A lifting screw hangs from two ball bearings in a flanged steel cartridge. The bearings need a cover that keeps their outer rings down on their shoulder.
- The cartridge's flange is 104 mm in diameter and 12 mm thick. The upper bearing ends level with its top.
- The outer ring's face runs from 44 to 51 mm in diameter.
- A lock nut of 38 mm turns with the screw and rises 7 mm above the flange.
- Four M8 × 35 screws on an 86 mm circle, at 45 degrees, hold cover and cartridge to an 18 mm threaded plate below.
- The lift's 4.0 kN pulls downward, away from the cover. Only knocks from below reach it.
- One per product, 150 a year.

Since the lift's load pulls away from it, the cap has little to bear, and a flat ring of S235 does. It is laser-cut, tumbled and blackened, with no machining.

The bore is 44 mm. That covers the whole face of the outer ring, and leaves 3 mm around the turning lock nut. The inner ring isn't touched.

The outside matches the flange at 104 mm, so the screw heads sit on full metal.

Thickness is a balance. The screws lose 12 mm in the flange, and 6.35 mm in the cap leaves 35 − 18.35 = 16.6 mm of thread in the plate below, twice the screw's diameter. The 9 mm holes let the cap follow the cartridge when that is shifted into line, before all four screws are tightened.

The model, in FreeCAD:

```python
"""Bearing cap."""

import math
import FreeCAD as App
import Part
from FreeCAD import Vector

T_WALL = 6.35
CLEARANCE = {3: 3.4, 4: 4.5, 5: 5.5, 6: 6.6, 8: 9, 10: 11, 12: 13.5}  # ISO 273, medium
CARTRIDGE_FLANGE = 104
CARTRIDGE_LIP = 44
CARTRIDGE_CIRCLE = 86


def sin(degrees):
    return math.sin(math.radians(degrees))


def cos(degrees):
    return math.cos(math.radians(degrees))


def circle_of(d, angles=(45, 135, 225, 315)):
    """Points on a bolt circle."""
    return [(d / 2 * cos(a), d / 2 * sin(a)) for a in angles]


def rods(d, z0, z1, spots=((0, 0),)):
    """Cylinders along z, from z0 to z1."""
    return [Part.makeCylinder(d / 2, z1 - z0, Vector(x, y, z0)) for x, y in spots]


cap = rods(CARTRIDGE_FLANGE, 0, T_WALL)[0]
cap = cap.cut(rods(CARTRIDGE_LIP, 0, T_WALL))
cap = cap.cut(rods(CLEARANCE[8], 0, T_WALL, circle_of(CARTRIDGE_CIRCLE)))

result = cap
Part.show(result)
```
